We need the lower half of a hand-held probe's housing, 5,000 a year. Datum: the nose axis at the housing's front face; x runs rearward, y sideways, in mm.

- **Cover:** meets this half in the plane of the axis. Its outline is about 30 wide at the nose and 40 at the wheel, and ends in a 23 radius round x 87.5. Its rim has a rebate 1.4 deep, starting 0.95 inside the skin. Four M2.5 x 16 screws come through it at (72, ±14.3) and (100.5, ±7.4) and reach 4.5 below the plane.
- **Chassis:** M2 threads at (16, -4.8) and (35.8, 6), faces 4.8 below the plane; an 8.2 tube to be carried at x 72.
- **Nose tube:** 9.5 across.
- **Finger wheel:** 21.5 across, 8 wide, at x 25; it must stand out.
- **Cord:** a six-sided neck, 7.4 over corners, leaves radially from (87.5, 0) at 51° towards -y; a round shoulder on it, 9 across, sits inside the wall.

Tooling opens straight. The cord may be tugged with 40 N.

PC-ABS, injection moulded, takes knocks and lets one tool form the grip, bosses and seats. The mould opens square to the parting plane, so the wheel's opening, cut through the flat face, needs no side core. The nose and cord openings, cut into the rim, need none either, because the rim's lip is cut back square there, to gaps 9.85 mm wide at the nose and 7.6 mm at the cord. Lip ends that followed the openings' outlines above the parting plane would overhang them by 0.15 and 0.7 mm a side and lock the part in the tool. Walls are 2 mm, and the flat front's sides have 3° of draft.

The flat underside lies 9 mm below the axis, which leaves the 21.5 mm wheel standing 1.75 mm proud. A lip 1.2 mm high and 0.85 mm thick enters the cover's rebate with 0.2 mm to spare.

The cover's screws need threads that last, so four 6.5 mm bosses take heat-set brass inserts 5 mm long. The two front bosses end on the chassis's faces and leave 2.2 mm under each M2 head. A rib, 1.1 mm thick at its edge, carries the chassis tube in an 8.35 mm seat. The six-sided opening keeps the cord's neck from turning. The neck's 9 mm shoulder bears on 27 mm² of wall round the opening, so a 40 N tug presses with 1.5 MPa, which PC-ABS carries easily.

The part in FreeCAD (millimetres):

```python
"""Base shell.

The brief's datum, the front face, lies at x = 41 (NOSE_X) here.
The half is drawn with its underside towards +Z and mirrored at the end.
"""

import math
import FreeCAD as App
import Part
from FreeCAD import Vector

WALL, DRAFT = 2, 3
NOSE_X, FACE_Z, EDGE_R, BLEND_R = 41, 9, 3.2, 6
OUTLINE = [(NOSE_X, -7, 4), (51.5, -7, 7), (60.5, -16.8, 8), (79, -16.8, 30), (99, -22.2, 25), (110, -22.8, 20),
           (122, -18, 4), (122, 18, 4), (110.5, 22.8, 20), (NOSE_X, 22.8, 15.5)]  # x, y, corner radius
BULB_X, BULB_R, BULB_SUNK = 128.5, 23, 1  # each half's axis lies behind the parting, for draft
CONE_X, CONE_ANGLE, SHOULDER_X, SHOULDER_R = 80, 30, 106, 30
LIP_H = 1.2
LIP_INSET = 1.15
LIP_PLAY = 0.2  # each gap in the lip is so much wider than its port
FRONT_SCREWS = [(57, -4.8), (76.8, 6)]
REAR_SCREWS = [(x, side * y) for x, y in ((113, 14.3), (141.5, 7.4)) for side in (1, -1)]
FRONT_SEAT_Z = 7
FRONT_CBORE = 4.2
INSERT_D = 3.5
INSERT_HOLE = 3.2
INSERT_RIM = 0.8
WINDOW_HALF = 6.7
CRADLE_X, CRADLE_T, SEAT_PLAY = 113, 1.1, 0.15  # the chassis lies in the nose port and on a rib of the base
NOSE_THREAD = 9.5
WHEEL_X, WHEEL_W, WHEEL_D, WHEEL_KNURL = 62, 8, 21, 1
WHEEL_ROOM = WHEEL_D + WHEEL_KNURL / 2 + 0.8  # over the knurl's raised crests
SPINE_D = 8.2
PAD_Z = 4.8
BOOT_ANGLE = -51
BOOT_NECK = 7.4

X_AXIS, Z_AXIS = Vector(1, 0, 0), Vector(0, 0, 1)


def outline(corners, inset=0, z=0):
    """A closed wire through corners (x, y, radius), counterclockwise; an inset needs every corner rounded."""
    points = [Vector(x, y, z) for x, y, _ in corners]
    bends = []
    for i, corner in enumerate(points):
        radius = corners[i][2]
        before = (corner - points[i - 1]).normalize()
        after = (points[(i + 1) % len(points)] - corner).normalize()
        half_turn = before.getAngle(after) / 2
        reach = radius * math.tan(half_turn)
        sag = radius * (1 / math.cos(half_turn) - 1)
        normal_before = Vector(-before.y, before.x, 0)
        normal_after = Vector(-after.y, after.x, 0)
        bends.append((
            corner - before * reach + normal_before * inset,
            corner + (after - before).normalize() * sag + (normal_before + normal_after).normalize() * inset,
            corner + after * reach + normal_after * inset,
        ))
    edges = []
    for i, (start, middle, end) in enumerate(bends):
        last = bends[i - 1][2]
        if (start - last).Length > 1e-6:
            edges.append(Part.LineSegment(last, start).toShape())
        if corners[i][2]:
            edges.append(Part.Arc(start, middle, end).toShape())
    return Part.Wire(edges)


def polygon_face(points):
    return Part.Face(Part.makePolygon(points + points[:1]))


def turned(steps):
    """A round solid about Z through steps (diameter, z)."""
    points = [(0, steps[0][1]), *[(d / 2, z) for d, z in steps], (0, steps[-1][1])]
    return polygon_face([Vector(x, 0, z) for x, z in points]).revolve(Vector(), Z_AXIS, 360)


def rod(d, start, end):
    """A cylinder on the nose axis."""
    return Part.makeCylinder(d / 2, end - start, Vector(start, 0, 0), X_AXIS)


def hull(inset):
    """Half of the housing's form, so far inside its skin: a flat front blended into a round bulb."""
    r, slope = BULB_R - inset, math.radians(CONE_ANGLE)
    cone_r = BULB_R - (SHOULDER_X - CONE_X) * math.tan(slope) - inset / math.cos(slope)
    height = FACE_Z - inset
    front = Part.makeLoft([
        outline(OUTLINE, inset),
        outline(OUTLINE, inset + height * math.tan(math.radians(DRAFT)), height),
    ], True, True)
    top = max(front.Faces, key=lambda face: face.CenterOfMass.z)
    front = front.makeFillet(EDGE_R - inset, top.Edges)
    profile = outline([
        (CONE_X, 0, 0),
        (BULB_X + r, 0, 0),
        (BULB_X + r, r, r),
        (SHOULDER_X + inset * math.tan(slope / 2), r, SHOULDER_R - inset),
        (CONE_X, cone_r, 0),
    ])
    bulb = Part.Face(profile).revolve(Vector(), X_AXIS, 180).translated(Vector(0, 0, -BULB_SUNK))
    upper = Part.makeBox(400, 400, 100, Vector(-200, -200, 0))
    form = front.fuse(bulb).common(upper).removeSplitter()

    def is_crease(edge):
        middle = edge.discretize(3)[1]
        return (
            not isinstance(edge.Curve, (Part.Line, Part.Circle))
            and middle.z > 0.1
            and CONE_X < middle.x < BULB_X - 10
            and bulb.distToShape(Part.Vertex(middle))[0] < 0.001
        )

    return form.makeFillet(BLEND_R + inset, [edge for edge in form.Edges if is_crease(edge)])


cavity = hull(WALL)
mid_wall = hull(WALL / 2)


def rim(form):
    """The form's outline at the parting, drawn out to the height of the lip."""
    parting = min(form.Faces, key=lambda face: face.CenterOfMass.z)
    return parting.extrude(Vector(0, 0, -LIP_H))


def at_boot(shape):
    """Swing a shape about the bulb's centre, from the nose axis to the boot's."""
    return shape.rotated(Vector(BULB_X, 0, 0), Z_AXIS, BOOT_ANGLE)


def ports():
    """The openings that both shells share: for the nose, the wheel and the boot."""
    window = rod(WHEEL_ROOM, WHEEL_X - 0.3, WHEEL_X + WHEEL_W + 0.3).fuse(
        Part.makeBox(WHEEL_W + 0.6, 2 * WINDOW_HALF, FACE_Z + 0.5, Vector(WHEEL_X - 0.3, -WINDOW_HALF, 0))
    )
    # Six-sided, so that the boot can't twist the cores.
    corners = [
        Vector(BULB_X + BULB_R - 5, BOOT_NECK / 2 * math.cos(a), BOOT_NECK / 2 * math.sin(a))
        for a in (math.radians(60 * i) for i in range(6))
    ]
    boot_neck = at_boot(polygon_face(corners).extrude(Vector(7, 0, 0)))
    return [rod(NOSE_THREAD + SEAT_PLAY, NOSE_X - 2, NOSE_X + WALL + 2), window, boot_neck]


def lip():
    """Cut back square at the nose and the boot, so that its ends don't overhang the ports and lock in the tool."""
    nose_w = NOSE_THREAD + SEAT_PLAY + LIP_PLAY
    nose_gap = Part.makeBox(WALL + 4, nose_w, 3 * LIP_H, Vector(NOSE_X - 2, -nose_w / 2, -1.5 * LIP_H))
    boot_w = BOOT_NECK + LIP_PLAY
    boot_gap = at_boot(Part.makeBox(7, boot_w, 3 * LIP_H, Vector(BULB_X + BULB_R - 5, -boot_w / 2, -1.5 * LIP_H)))
    return rim(hull(LIP_INSET)).cut(rim(cavity)).cut(nose_gap).cut(boot_gap)


def counterbores(places, d, seat_z):
    return [turned([(d, seat_z), (d + 0.3, BULB_R)]).translated(Vector(x, y, 0)) for x, y in places]


def bosses(places, steps):
    """Round bosses that run up into the shell's wall."""
    return [turned(steps).translated(Vector(x, y, 0)).common(mid_wall) for x, y in places]


def cradle():
    """A rib between the base's bosses, with a seat for the chassis's tube."""
    y = REAR_SCREWS[0][1]
    foot = CRADLE_T / 2
    head = foot + BULB_R * math.tan(math.radians(0.6))
    section = polygon_face([
        Vector(CRADLE_X - foot, -y, 1.5),
        Vector(CRADLE_X + foot, -y, 1.5),
        Vector(CRADLE_X + head, -y, 1.5 + BULB_R),
        Vector(CRADLE_X - head, -y, 1.5 + BULB_R),
    ])
    rib = section.extrude(Vector(0, 2 * y, 0)).common(mid_wall)
    return rib.cut(rod(SPINE_D + SEAT_PLAY, CRADLE_X - 2, CRADLE_X + 2))


nose = polygon_face([
    Vector(NOSE_X - 0.7, 0, 0),
    Vector(NOSE_X - 0.7, 5.8, 0),
    Vector(NOSE_X, 6.3, 0),
    Vector(NOSE_X + 3, 6.3, 0),
    Vector(NOSE_X + 3, 0, 0),
]).revolve(Vector(), X_AXIS, 180)

base = hull(0).fuse(nose).cut(cavity)
for boss in bosses(FRONT_SCREWS, [(6.2, PAD_Z), (6.5, FACE_Z)]):
    base = base.fuse(boss)
for counterbore in counterbores(FRONT_SCREWS, FRONT_CBORE, FRONT_SEAT_Z):
    base = base.cut(counterbore)
for x, y in FRONT_SCREWS:
    base = base.cut(Part.makeCylinder(1.1, BULB_R, Vector(x, y, 0)))

base = base.fuse(cradle())
for boss in bosses(REAR_SCREWS, [(6.5, 0), (6.9, BULB_R)]):
    base = base.fuse(boss)
for hole in bosses(REAR_SCREWS, [(INSERT_D, 0), (INSERT_D, INSERT_RIM), (INSERT_HOLE + 0.03, INSERT_RIM), (INSERT_HOLE - 0.35, BULB_R)]):
    base = base.cut(hole)

base = base.fuse(lip())
for port in ports():
    base = base.cut(port)

result = base.removeSplitter().mirror(Vector(), Z_AXIS)
Part.show(result)
```
